This piece joins a press brake's left cylinder, and the way that guides its ram, to the left side frame. Zero is the cylinder's axis, level with its underside (mm).

- Cylinder: 280 square, 450 high, back face 140 behind the axis. A groove there is 20 deep, from 385 to 435 up. Eight M24 threads lie at ±105, heights 50, 140, 230 and 320. Pressing drives it up with 785 kN.
- Its gland, 280 across, must come off downward.
- Way: 145 to 285 inboard, back face at 145, heights -540 to 480. M20 threads lie 175 inboard, every 180 from -480 to 420.
- Ram guides pass behind the way, from 210 inboard onward.
- Frame: 60 mm S355 plate, centred on the axis, front edge at 200, heights -550 to 470.
- Scale frame: stands 58 to 73 outboard, from 193 behind the axis backward, heights -540 to -18.

Cylinder and way must stand true to the machined bed. We need 150 a year.

The seat fills the 60 mm between cylinder and frame. It is flame-cut S355, which welds to the frame. Its front is milled after welding, in one set-up with the bed, so weld distortion is cut away.

Eight M24 bolts at about 240 kN and 0.15 friction hold only 290 kN of the 785. A key therefore stands 19 proud from the solid. It bears 785,000 / (280 x 19) = 148 MPa, and its root shears at 785,000 / (285 x 50) = 55 MPa. The bolts only keep the cylinder on its face.

A butt weld along the 1,020 height sees 785,000 / (60 x 1,020) = 13 MPa mean shear.

A step 5 deep sets the way in depth and sideways. The inner edge, 205 from the axis, stays 5 clear of the guides. The plate is 345 wide behind the cylinder and 250 below it, where part of the face is cut back 5 so that the gland can pass. The narrow part stays 13 clear of the scale frame.

That cut runs on up to 2 above the cylinder's underside. If it stopped where the plate widens, 5 below the underside, the top 5 of the gland's flange would touch the face with no gap.

The part in build123d (millimetres):

```python
"""Left cylinder seat. Runs down the front edge of the frame above the throat, and carries the cylinder and the way.
Drawn as the right-hand seat, where it stands in the machine: the brief's zero lies at x = 1330, y = 0, z = 1950; inboard is -x, and backward +y.
The last line mirrors it to the left, where the zero lies at x = -1330 and inboard is +x."""

from build123d import *

X, Y, Z = Vector(1, 0, 0), Vector(0, 1, 0), Vector(0, 0, 1)
CUT = Mode.SUBTRACT
SIDES = (-1, 1)  # left, right


def about(middle, width):
    return middle - width / 2, middle + width / 2


def row(count, pitch, middle=0):
    return [middle + (k - (count - 1) / 2) * pitch for k in range(count)]


def block(x, y, z, mode=Mode.ADD):
    """A box between two limits on each axis."""
    with Locations(tuple(sum(span) / 2 for span in (x, y, z))):
        Box(*(abs(b - a) for a, b in (x, y, z)), mode=mode)


def rounds(starts, way, d, length, mode=Mode.ADD):
    """Round bosses, or holes, that run from each start along way."""
    with Locations(*[Plane(Vector(start), z_dir=way).location for start in starts]):
        Cylinder(d / 2, length, align=(Align.CENTER, Align.CENTER, Align.MIN), mode=mode)


def outline(plane, corners):
    """A sketch through corners (u, v), or (u, v, radius) where they are rounded."""
    with BuildSketch() as sketch:
        Polygon(*[corner[:2] for corner in corners], align=None)
        for u, v, radius in [corner for corner in corners if len(corner) == 3]:
            fillet(sketch.vertices().sort_by_distance((u, v, 0))[0], radius)
    return plane * sketch.sketch


def prism(axis, span, corners, mode=Mode.ADD):
    """An outline extruded over span: corners are (y, z) along X, (x, z) along Y, (x, y) along Z."""
    plane = Plane.YZ if axis is X else Plane.XZ if axis is Y else Plane.XY
    extrude(outline(plane, corners).moved(Pos(axis * min(span))), amount=abs(span[1] - span[0]), dir=axis, mode=mode)


SHEET = 2  # covers; every bend has an inside radius of one thickness
EDGE_BREAK = 0.5  # of the cut edges of plates and sheets that a hand or a cable meets


def handed(part, side):
    """The right-hand piece as drawn, or its mirror image for the left."""
    return part if side > 0 else mirror(part, about=Plane.YZ)


CLEAR = {4: 4.5, 5: 5.5, 6: 6.6, 8: 9, 10: 11, 12: 13.5, 16: 17.5, 20: 22, 24: 26, 30: 33}
HEAD = {4: 7, 5: 8.5, 6: 10, 8: 13, 10: 16, 12: 18, 16: 24, 20: 30, 24: 36}
CAP = "ISO4762"
SUNK = "ISO10642"


class Screws:
    """A pattern of like screws. at: under their heads; way: where they point; grip: what they pass before their thread; sunk: depth of the counterbore."""
    def __init__(self, standard, d, length, grip, way, at, sunk=0):
        self.standard, self.d, self.length, self.grip, self.way, self.at, self.sunk = standard, d, length, grip, way, at, sunk

    def _replace(self, way, at):
        return Screws(self.standard, self.d, self.length, self.grip, way, at, self.sunk)

    def on(self, place):
        return self._replace(way=(place * Pos(self.way)).position - place.position, at=[(place * Pos(Vector(p))).position for p in self.at])

    def side(self, side):
        flip = lambda v: Vector(side * v.X, v.Y, v.Z)
        return self._replace(way=flip(self.way), at=[flip(Vector(p)) for p in self.at])

    def past(self, depth):
        return [Vector(p) + self.way * depth for p in self.at]


def clearance(*patterns):
    for s in patterns:
        rounds(s.at, s.way, CLEAR[s.d], s.grip, CUT)
        if s.sunk:
            rounds(s.at, -s.way, HEAD[s.d] + 2, s.sunk, CUT)
        if s.standard == SUNK:
            with Locations(*[Plane(Vector(p), z_dir=s.way).location for p in s.past(-0.2)]):
                Cone(1.12 * s.d + 0.2, 0, 1.12 * s.d + 0.2, align=(Align.CENTER, Align.CENTER, Align.MIN), mode=CUT)


class Bores:
    """Like holes that take no screw of the machine. at: their mouths; way: into the piece."""
    def __init__(self, d, depth, way, at):
        self.d, self.depth, self.way, self.at = d, depth, way, at

    def _replace(self, way, at):
        return Bores(self.d, self.depth, way, at)

    def side(self, side):
        flip = lambda v: Vector(side * v.X, v.Y, v.Z)
        return self._replace(way=flip(self.way), at=[flip(Vector(p)) for p in self.at])

    def places(self, depth=0):
        return [Plane(Vector(p) + self.way * depth, z_dir=-self.way).location for p in self.at]


FRAME_X, FRAME_T = 1330, 60  # side frames and cylinders
FRAME_IN, FRAME_OUT = about(FRAME_X, FRAME_T)
FRAME_TOP = 2440
THROAT = 410
THROAT_Z = (780, 1400)
CYLINDER_Z = 1950
CYLINDER_SQUARE = 280
KEY_Z = (385, 435)
KEY_DEEP = 20
SEAT_T = 60
CYLINDER_BACK, SEAT_KEY_Z = CYLINDER_SQUARE / 2, (CYLINDER_Z + KEY_Z[0], CYLINDER_Z + KEY_Z[1] - 0.05)
SEAT_X, SEAT_Z, SEAT_STEP, SEAT_SUNK = (1125, FRAME_OUT + 15, FRAME_X + CYLINDER_SQUARE / 2), (THROAT_Z[1], 2420), CYLINDER_Z - 5, 5  # x: its inner edge, and its outer one below and above the step
SEAT_BACK = CYLINDER_BACK + SEAT_T
GLAND_ROOM = FRAME_X - 50
CYLINDERS = [Pos(s * FRAME_X, 0, CYLINDER_Z) for s in SIDES]
CYLINDER_BOLTS = Screws(CAP, 24, 100, SEAT_T, -Y, [(x, SEAT_BACK, z) for x in about(0, 210) for z in row(4, 90, 185)])
WAY_X = (1045, 1185)
WAY_Y = (105, CYLINDER_BACK + SEAT_SUNK)
WAY_Z = (1410, 2430)
WAY_SCREWS = Screws(CAP, 20, 90, SEAT_BACK - WAY_Y[1], -Y, [((SEAT_X[0] + WAY_X[1]) / 2, SEAT_BACK, z) for z in row(6, 180, sum(WAY_Z) / 2)])
SCALE_FRAME_X = (1388, 1403)
SCALE_Y = 205
SCALE_HEAD_Z = 1550
LINK_X = (1406, 1421)
SCALE_ROD = 80
LINK_Z = SCALE_HEAD_Z - SCALE_ROD
HOOD_Z = (1922, 2737)
FASCIA_Z = (2180, 2720)
NOTCH_Z = 2280
LAMP_LONG = 1720
LAMP_Y = (-85, -55)
LAMP_ENTRY = Bores(12, SHEET, Z, [(30 - LAMP_LONG / 2, sum(LAMP_Y) / 2, NOTCH_Z)])
BOSS_HIGH = 15  # welded bosses, tapped M8
CABINET_Y = (620, 1420)
CABINET_Z = (880, 2080)
CABINET_DEEP = 278
CABINET_DOOR_DEEP = 20
CABINET_FACE = -FRAME_OUT - CABINET_DEEP - 2 - CABINET_DOOR_DEEP
CABINET_MOUTH = -FRAME_OUT - CABINET_DEEP
MOUNT_T = 3
MOUNT_FACE = -FRAME_OUT - SHEET - BOSS_HIGH - MOUNT_T


def on_cabinet(y, z, x=CABINET_FACE):
    return Plane((x, y, z), x_dir=-Y, z_dir=-X).location


class Module:
    """What clips onto a rail. wide: along it; ways: wire entries in its upper and in its lower side."""
    def __init__(self, wide, high, deep, ways):
        self.wide, self.high, self.deep, self.ways = wide, high, deep, ways


MODULES = {"End clip": Module(9.5, 48, 35, 0), "Terminal strip": Module(31.2, 48, 47, 6), "Valve terminals": Module(72.8, 48, 47, 14), "Supply terminals": Module(51, 48, 47, 5), "Motor terminals": Module(40.8, 48, 47, 4),
           "Pump breaker": Module(54, 85, 74, 3), "Pump contactor": Module(55, 114, 135, 4), "Soft starter": Module(45, 125, 120, 4), "Crowning breaker": Module(45, 97, 92, 3),
           "Crowning contactor": Module(45, 58, 78, 4), "Drive breaker": Module(18, 85, 74, 1), "Supply breaker": Module(18, 85, 74, 1), "Power supply": Module(85, 125, 130, 6),
           "Circuit protector": Module(36, 90, 80, 4), "Safety controller": Module(135, 100, 115, 25), "Axis controller": Module(130, 100, 80, 17), "Valve amplifier": Module(110, 100, 80, 18)}
RAIL_ROWS = {1050: ["Terminal strip"] * 11 + ["Supply terminals"], 1295: ["Circuit protector", "Safety controller", "Axis controller", "Valve amplifier"],
             1590: ["Drive breaker", "Supply breaker", "Power supply", "Crowning contactor", "Crowning contactor", "Crowning breaker", "Soft starter", "Pump contactor", "Pump breaker"],
             1850: ["Terminal strip"] * 2 + ["Valve terminals"] * 2 + ["Terminal strip", "Motor terminals"]}  # height of the rail -> what it carries, from the front of the machine backward
DIN_RAIL_Y = 1030
DUCT_Z = (1155, 1435, 1745)
TERMINAL_RAILS, DUCTS = [[Plane((MOUNT_FACE, DIN_RAIL_Y, z), x_dir=Y, z_dir=-X).location for z in heights] for heights in (RAIL_ROWS, DUCT_Z)]
SERVO_DRIVE = on_cabinet(722, 1590, MOUNT_FACE)
BOND_GLAND = Plane((-FRAME_OUT - 60, CABINET_Y[0] + 42, CABINET_Z[0]), z_dir=-Z).location  # for the frame's earth wire


def rail_row(k):
    """Names and places of what the k-th rail carries, between two end clips."""
    names = ["End clip", *list(RAIL_ROWS.values())[k], "End clip"]
    widths = [MODULES[name].wide for name in names]
    return [(name, TERMINAL_RAILS[k] * Pos(sum(widths[:n]) + (widths[n] - sum(widths)) / 2, 0, 2)) for n, name in enumerate(names)]


def clipped(name):
    return [place for k in range(len(RAIL_ROWS)) for other, place in rail_row(k) if other == name]


def entry(place, rank=0):
    """The gland in the cabinet's floor or roof that lines up with a place on the mounting plate; glands stand in two ranks."""
    upper = place.position.Z > max(DUCT_Z)
    return Plane((MOUNT_FACE - 50 - 40 * rank, place.position.Y, CABINET_Z[upper]), z_dir=Z if upper else -Z).location


CABINET_GLANDS = [entry(strip, k % 2) for k, strip in enumerate(clipped("Terminal strip"))] + [BOND_GLAND] + [entry(SERVO_DRIVE * Pos(x, 0, 0), 1) for x in about(0, -40)]


def seat_screws():
    return [CYLINDER_BOLTS.on(CYLINDERS[1]), WAY_SCREWS]


ties = {}  # name -> the copy that its mount sticks on, and the mount's place


def stick(name, on, at, out, along):
    ties[name] = on, Plane(at, x_dir=along, z_dir=out).location


for s, hand in zip(SIDES, ("left", "right")):
    n, frame = (3 + s) // 2, f"{hand.title()} side frame-1"
    stick(f"{hand} link", f"Scale link-{n}", (s * LINK_X[1], 110, LINK_Z + 15), X * s, -Z)
    stick(f"{hand} scale", f"Scale frame-{n}", (s * SCALE_FRAME_X[1], SCALE_Y + 52, 1620), X * s, Z)
    for name, z in (("high", 1300), ("low", 760)):
        stick(f"{hand} throat {name}", f"Scale frame-{n}", (s * SCALE_FRAME_X[1], THROAT + 55, z), X * s, -Z)
    for name, y, z, along in (("rear", 1400, 200, Z), ("middle", 1000, 470, -Y)):
        stick(f"{hand} {name}", frame, (s * FRAME_IN, y, z), X * -s, along)
    stick(f"{hand} top", frame, (s * FRAME_X, 640, FRAME_TOP), Z, Y)
stick("fascia", "Fascia-1", (LAMP_ENTRY.at[0][0], LAMP_Y[0], FASCIA_Z[1] - SHEET), -Z, Y)
for name, x in (("inner", -1020), ("outer", -1380)):
    stick(f"hood {name}", "Hood top-1", (x, 20, HOOD_Z[1] - SHEET), -Z, -X)
stick("lamp", "Left side frame-1", (-FRAME_OUT, 740, 2340), -X, Y)
stick("pendant", "Left side frame-1", (-FRAME_OUT, 545, 2070), -X, Z)
for name, place in zip(("servo encoder", "servo motor"), CABINET_GLANDS[-2:]):
    stick(name, "Mounting plate-1", (MOUNT_FACE, place.position.Y, 1220), -X, Z)
stick("drive", "Mounting plate-1", (MOUNT_FACE, 745, DUCT_Z[2]), -X, Y)
stick("wall", "Cabinet-1", (CABINET_MOUTH + 80, CABINET_Y[1] - SHEET, 1060), -Y, Z)
for name, y, z in (("door", 1365, 1530), ("fan", 1235, 1400)):
    stick(name, "Cabinet door-1", (CABINET_FACE + SHEET, y, z), X, Z)
side = -1

(inner, lower, outer), (low, top), front = SEAT_X, SEAT_Z, CYLINDER_BACK
with BuildPart() as seat:
    prism(Y, (front, SEAT_BACK), [(inner, low), (lower, low, 5), (lower, SEAT_STEP, 10), (outer, SEAT_STEP, 5), (outer, top, 5), (inner, top)])
    chamfer(seat.edges().group_by(Axis.Y)[-1], EDGE_BREAK)  # round the back; the front is milled
    block((WAY_X[1], outer), (front - KEY_DEEP + 1, front), SEAT_KEY_Z)  # the key that takes the pressing force
    block((inner, WAY_X[1]), (front, front + SEAT_SUNK), SEAT_Z, CUT)  # the way's step
    block((GLAND_ROOM, outer), (front, front + SEAT_SUNK), (low, CYLINDER_Z + 2), CUT)  # room to draw the gland, whose flange reaches up to the cylinder's underside
    clearance(*seat_screws())

result = handed(seat.part, side)
```
